A delivery robot's head leans back 35° and needs a front housing that frames its touch screen, 2,000 a year. Measured from the middle of the face, in mm along and behind it, the housing holds an oval cover glass 290.4 × 184.4 × 2 on tape, flush with the face, with a 225 × 143 display bonded behind it, and is fixed by 3.5 mm tapping screws at (±126, ±25) from a steel plate whose front is 16 behind; a rear housing 304 wide joins it 80 behind. Below, it sits in a bowl on the cabinet, whose floor lies 112 vertically under the face's middle, level for 100 to each side and then curving up at a radius of 124, and a depth camera must look forward and 36° down, out through the chin, 105 below the middle and 14 behind the face.

The housing is a flared oval shell, so it is moulded in ABS with 2.5 mm walls. It widens toward the rear, which gives the cavity its draft off the face.

The glass lies in a recess 2.5 mm deep with 1.1 mm of gap all round: 2 mm for the glass and 0.5 mm for the tape under it. In a recess only as deep as the glass, it would stand 0.5 mm proud, with its edge exposed. Behind the recess 2 mm of floor is left. A 226 × 144 mm opening passes the display with 0.5 mm at each side, and the rim around it takes the tape. Four cored bosses reach back to the plate at 16 mm.

The camera looks through a 76 × 12 mm slot in the chin. Its ends and lower side flare outward, so that the downward view isn't cut off by the wall. The slot runs down parallel to the face, across the mould's pull, so a slide forms it.

The lower edge is trimmed to the bowl with 1.5 mm of gap, and the rear edge stops a quarter millimetre short of the seam.

CAD program (FreeCAD, mm):

```python
"""Head bezel. The origin is the middle of the face, with y up along it and z out of it; the CROWN, COLLAR, HEAD_AT and CHIN places are in the robot's frame, with z upright and the front toward -y."""

import math
import FreeCAD as App
import Part
from FreeCAD import Vector

SIDES = (1, -1)
COVE_R, ROOT_R = 1.5, 0.8  # in the mouldings' inside corners: where walls meet, and at the roots of ribs
CROWN_TOP = 1171
SEAM = 0.5
COLLAR_Z, COLLAR_HALF_W, COLLAR_R, COLLAR_BACK_Y = 1095, 224, 124, -80
HEAD_AT, HEAD_LEAN = (0, -240, 1207), 35  # the middle of the face in the robot, and how far it leans back
FACE_W, FACE_H, FACE_FULL, GLASS_T, GLASS_GAP = 290.4, 184.4, 2.9, 2, 1.1
TAPE_T = 0.5  # under the glass, which lies flush with the face
HEAD_ROWS = [(0, 148, 95, -95, FACE_FULL), (8, 149.5, 102, -102, 2.94), (16, 150.2, 108, -107, 3), (28, 150.7, 117, -112, 3.1), (42, 151.1, 127, -118, 3.2),
             (60, 151.5, 139, -125, 3.3), (82, 152, 153, -133, 3.4)]  # depth, half width, top, bottom, fullness
HEAD_SEAM = 80
HEAD_WALL = 2.5
CHIN_Y = -289
CHIN_Z = 1113
CHIN_SLOT = (76, 12)
CHIN_FLARE = 6
HEAD = App.Placement(Vector(*HEAD_AT), App.Rotation(Vector(1, 0, 0), 90 - HEAD_LEAN))
SCREEN = (225, 143)
HEAD_PLATE_DEPTH = 16
BEZEL_BOSSES = [(126, 25), (126, -25)]


def tand(angle):
    return math.tan(math.radians(angle))


def mirrored(points):
    """Points on the +x side, then their twins on the -x side."""
    return [(side * p[0], *p[1:]) for side in SIDES for p in points]


def block(x, y, z):
    """A box between pairs of coordinates."""
    return Part.makeBox(x[1] - x[0], y[1] - y[0], z[1] - z[0], Vector(x[0], y[0], z[0]))


def rounded_rectangle(width, height, radius):
    """The outline of a rounded rectangle, centred on the XY plane."""
    x, y = width / 2 - radius, height / 2 - radius
    corners = [(x, y, 0), (-x, y, 90), (-x, -y, 180), (x, -y, 270)]
    arcs = [Part.makeCircle(radius, Vector(cx, cy, 0), Vector(0, 0, 1), turn, turn + 90) for cx, cy, turn in corners]
    edges = []
    for arc, following in zip(arcs, arcs[1:] + arcs[:1]):
        edges += [arc, Part.makeLine(arc.Vertexes[-1].Point, following.Vertexes[0].Point)]
    return Part.Wire(edges)


def boss(at, way, screw, length):
    """A boss for a tapping screw, from its face to the wall, cored all the way."""
    r, core_r = screw - 0.2, 0.39 * screw
    post = Part.makeCone(r, r + length * tand(0.75), length, at, way)
    return post.cut(Part.makeCone(core_r, core_r - length * tand(0.5), length, at, way))


def oval(z, half_w, low, high, full):
    """A full oval: 2 is an ellipse, more is squarer."""
    power = lambda v: math.copysign(abs(v) ** (2 / full), v)
    turns = [t - 0.09 * math.sin(4 * t) for t in (2 * math.pi * k / 32 - math.pi / 2 for k in range(32))]
    points = [Vector(half_w * power(math.cos(t)), (high + low) / 2 + (high - low) / 2 * power(math.sin(t)), z) for t in turns]
    curve = Part.BSplineCurve()
    curve.interpolate(Points=points, PeriodicFlag=True, Parameters=[float(k) for k in range(33)])
    return Part.Wire([curve.toShape()])


def collar(wall):
    """The bowl in which the head sits; it opens to the front."""
    bowl = block((-COLLAR_HALF_W - wall, COLLAR_HALF_W + wall), (-600, COLLAR_BACK_Y + wall), (COLLAR_Z - wall, 1500))
    return bowl.makeFillet(COLLAR_R + wall, [e for e in bowl.Edges if e.CenterOfMass.y > -590 and e.CenterOfMass.z < 1490])


def head_body(wall):
    """Sections parallel to the face; the head flares backward, so that its top lies level and its chin slopes back under the face."""
    rows = [(max(t, wall * 1.8), w - wall * 1.05, top - wall * 1.2, low + wall * 1.2, full) for t, w, top, low, full in HEAD_ROWS]
    if wall:
        rows[0] = (rows[0][0], rows[0][1] + 1.2, rows[0][2] + 4.2, rows[0][3] - 3.6, FACE_FULL)
        rows[-1] = (rows[-1][0] + 2, *rows[-1][1:])
        del rows[1]
    return Part.makeLoft([oval(-t, w, low, top, full) for t, w, top, low, full in rows], True, False, False, 8)


def below_head():
    """The cabinet's top with its bowl, grown by the gap, in the head's frame."""
    cabinet = block((-400, 400), (-420, 100), (900, CROWN_TOP - 8)).cut(collar(-1.5))
    return cabinet.transformed(HEAD.inverse().toMatrix())


def bezel_skin():
    floor = -GLASS_T - TAPE_T  # of the recess for the glass
    recess = Part.Face(oval(floor, FACE_W / 2 + GLASS_GAP, -FACE_H / 2 - GLASS_GAP, FACE_H / 2 + GLASS_GAP, FACE_FULL)).extrude(Vector(0, 0, 5))
    skin = head_body(0).cut(recess)
    return skin.makeFillet(ROOT_R, [e for e in skin.Edges if abs(e.CenterOfMass.z - floor) < 0.01])


def bezel_room():
    room = head_body(HEAD_WALL)
    room = room.makeFillet(COVE_R, [max(room.Edges, key=lambda e: e.CenterOfMass.z)])
    for x, y in mirrored(BEZEL_BOSSES):
        room = room.cut(boss(Vector(x, y, -HEAD_PLATE_DEPTH), Vector(0, 0, 1), 3.5, 13))
    return room


def bezel_trim():
    return [block((-400, 400), (-400, 400), (-400, -HEAD_SEAM + SEAM / 2)), below_head()]


def chin_opening():
    """The slot through which the depth camera sees the floor from 0.5 m ahead; its ends and its lower side flare."""
    at, (w, h) = HEAD.inverse().multVec(Vector(0, CHIN_Y, CHIN_Z)), CHIN_SLOT
    mouth = App.Placement(at, App.Rotation(Vector(1, 0, 0), 90))
    sections = []
    for rise, flare, draft in ((-11, 0, 0), (-2, 0, 0.2), (5, CHIN_FLARE, 0.4), (80, CHIN_FLARE, 2)):
        outline = rounded_rectangle(w + 1.4 * flare + draft, h + flare + draft, 4 + flare / 2)
        place = mouth * App.Placement(Vector(0, -flare / 2, rise), App.Rotation())
        sections.append(outline.transformed(place.toMatrix()))
    return Part.makeLoft(sections, True, True)


def screen_opening():
    outline = rounded_rectangle(SCREEN[0] + 1, SCREEN[1] + 1, 3)
    return Part.Face(outline).extrude(Vector(0, 0, 9)).translated(Vector(0, 0, -8))


result = bezel_skin()
for tool in [bezel_room(), *bezel_trim(), screen_opening(), chin_opening()]:
    result = result.cut(tool)

Part.show(result)
```
